- The boss is the hub on which a robot's wheel arm rocks ±3° about a fixed 16 mm pin.
- Datum: the middle plane between the two lugs that hold the pin. Their inner faces lie at ±32 mm.
- The arm is a 12 mm steel plate, square to the pin, from −22 to −10 mm. Its hole is cut to suit the boss, which must become one with it.
- Two dry composite bushes run on the pin: 16 bore, 18 outside, 17 long overall, with a 24 mm flange 1 mm thick. The flanges rub on the lugs.
- Loads: 1.73 kN across the pin, plus 670 N sideways at the floor, 60 mm below the axis and 100 mm ahead of it.
- A tyre turns 26 mm from the axis, and the base lies 25 mm below it. Behind it stands a fixed upright post of 20 mm, from +5 to +25 mm, with its near side 20 mm from the axis.
- Yearly need: 600.

Sideways force at the floor tilts the boss with 670 N × 60 mm = 40 N m and slews it with 670 N × 100 mm = 67 N m. The bushes therefore go as far apart as the lugs allow, one in each end, 43.7 mm between the centres of their backed lengths. The worse one then takes 0.92 kN from the tilt plus 0.87 kN from the weight, and 1.53 kN level from the slewing: 2.4 kN together, or 10 MPa on the 16 × 14.3 mm that the bore backs behind its chamfer.

The boss is 61.4 mm long. With two 1 mm flanges that makes 63.4 in a gap of 64, so 0.6 mm of float remains.

It is turned from S235 bar, which welds well to the arm. A 28 mm spigot passes through the plate, and a 32 mm shoulder seats on its outer face, which sets the position before welding. The walls round the 18 mm bore are 5 and 7 mm, and the shoulder clears the post by 4 mm.

Welding pulls the bore out of true, so it is drilled and reamed for the bushes afterwards. Both ends of the bore are chamfered 1.7 mm × 45°, to lead the bushes in and to clear the radius under their flanges. With a radius of 1 mm there, a 0.5 mm chamfer would let each flange stand off its end by up to 0.5 mm, and the two would eat up the 0.6 mm of float. The flanges still seat from 21.4 to 24 mm.

The part in CadQuery (millimetres):

```python
"""Pivot boss."""

import cadquery as cq

PIVOT_X = 230
LUG_GAP = 64
PIVOT_FLOAT = 0.6
PIVOT_BUSH, BOSS_D, BOSS_SPIGOT = dict(outside=18, wall=1), 32, 28
HUB_X = 220  # outer face of the rocker's arm
BORE_CHAMFER = 1.7  # at 45 degrees; clears the radius under the bushes' flanges

BOSS_END = (LUG_GAP - PIVOT_FLOAT) / 2 - PIVOT_BUSH["wall"]


def make_pivot_boss():
    """z points outward from the middle between the lugs."""
    shoulder = HUB_X - PIVOT_X
    bore = PIVOT_BUSH["outside"] / 2
    return (
        cq.Workplane("XZ")
        .moveTo(bore + BORE_CHAMFER, -BOSS_END)
        .lineTo((BOSS_SPIGOT - 1) / 2, -BOSS_END)
        .lineTo(BOSS_SPIGOT / 2, 0.5 - BOSS_END)
        .lineTo(BOSS_SPIGOT / 2, shoulder)
        .lineTo(BOSS_D / 2, shoulder)
        .lineTo(BOSS_D / 2, BOSS_END - 0.5)
        .lineTo((BOSS_D - 1) / 2, BOSS_END)
        .lineTo(bore + BORE_CHAMFER, BOSS_END)
        .lineTo(bore, BOSS_END - BORE_CHAMFER)
        .lineTo(bore, BORE_CHAMFER - BOSS_END)
        .close()
        .revolve(360, (0, 0, 0), (0, 1, 0))
    )


result = make_pivot_boss()
```
